This is the body of a miniature mandolin, 40 a year, held by a monkey musician. It makes no sound but should look like the real thing from close by.

Measure from the tail end: x along the strings, y across, z out of the front. A thin sound board, 1.5 mm thick, closes the front, with its outer face at z = 0. It has two sound holes, 8 mm wide at (17, -11) and 6 mm at (40, 5), so your part needs a hollow behind them. The neck is 10 mm wide; from x = 50 on it reaches back to z = -5 and has to be seated firmly in your part.

The mandolin hangs on a 3 mm wire that comes from behind. The wire ends at (33.5, 8, -4.8) and leans 17° from the z axis, entering the back near (32.6, 10.5). It carries the whole instrument, about 20 g.

The figure's belly leaves you room back to z = -18. Keep the body within 70 mm in length and 60 mm in width.

Close up, real wood is the cheapest way to look like wood, so the bowl is routed from walnut and varnished. Hollow and outline are cut first from the front, then the block is turned over for the round back.

The outline is a pear: a 26 mm radius at the tail, narrowing to 12 mm at x = 63. The back is part of a ball of 54 mm radius and reaches z = -14.5, clear of the belly.

The hollow is only 3.5 mm deep and 42 mm across. That depth matches the neck's underside, so one flat cut makes both the hollow and the neck's slot. The slot is 10.06 mm wide, a close glue fit. Its floor runs out about 1 mm before the end, where the round back rises past it.

A shallow hollow also leaves thick wood where the wire enters. The 3.05 mm hole, drilled on the slant, gives it about 9 mm of glued length, plenty for 0.2 N.

CAD program (CadQuery, mm):

```python
"""Bowl."""

import math
import cadquery as cq


def polar(r, degrees, about=(0, 0)):
    return (about[0] + r * math.cos(math.radians(degrees)), about[1] + r * math.sin(math.radians(degrees)))


GLUED = 0.05
TENON_PLAY = 0.06
LEFT_HEADING = -76
MANDOLIN_AT, MANDOLIN_RISE, MANDOLIN_ROLL = (-5, -30, 247), 36, 10
BODY_R, BODY_L, BOWL_DEPTH, BOARD_T = 26, 63, 13, 1.5
FRET_W = 10
FRET_T = 7
FRET_Z = 2
ARM_WIRE_D = 3
BOWL_BACK_R, BOWL_ROOM = 54, (29, 21, FRET_T - FRET_Z - BOARD_T)  # x, radius and depth of the hollow
STAY_BLOCK_AT = (15.5, 272)
STAY_AT = (7, 21, STAY_BLOCK_AT[1])
STAY_L = 43
MANDOLIN = (
    cq.Location(MANDOLIN_AT)
    * cq.Location((0, 0, 0), (1, 0, 0), 90 - MANDOLIN_ROLL)
    * cq.Location((0, 0, 0), (0, 0, 1), MANDOLIN_RISE)
)
STAY = cq.Plane(STAY_AT, (0, 0, 1), (*polar(1, LEFT_HEADING), 0))  # the stay is the wire that holds the mandolin, here as it stands in the figure


def on_stay(d, start=0, end=STAY_L):
    """A round about the mandolin's stay."""
    return cq.Workplane(STAY).workplane(offset=start).circle(d / 2).extrude(end - start)


def pear(plane):
    """The outline of the mandolin's body."""
    return (
        plane.moveTo(*polar(BODY_R, 58, (BODY_R, 0)))
        .threePointArc((0, 0), polar(BODY_R, 58 + 244, (BODY_R, 0)))
        .lineTo(BODY_L, -FRET_W / 2 - 1)
        .lineTo(BODY_L, FRET_W / 2 + 1)
        .close()
    )


x, radius, depth = BOWL_ROOM
back = (
    cq.Workplane("XY")
    .sphere(BOWL_BACK_R)
    .rotate((0, 0, 0), (1, 0, 0), 90)
    .translate((BODY_L / 2, 0, BOWL_BACK_R - BOARD_T - BOWL_DEPTH))
)
hollow = (
    cq.Workplane("XY", origin=(x, 0, -BOARD_T))
    .circle(radius)
    .extrude(-depth)
    .union(
        cq.Workplane("XY", origin=(x + BODY_L / 2, 0, -BOARD_T))
        .rect(BODY_L, FRET_W + TENON_PLAY)
        .extrude(-depth)
    )
)
stay_hole = on_stay(ARM_WIRE_D + GLUED, 0, STAY_L + 2).val().moved(MANDOLIN.inverse)

result = (
    pear(cq.Workplane("XY", origin=(0, 0, -BOARD_T)))
    .extrude(-BOWL_DEPTH)
    .intersect(back)
    .cut(hollow)
    .cut(cq.Workplane(obj=stay_hole))
)
```
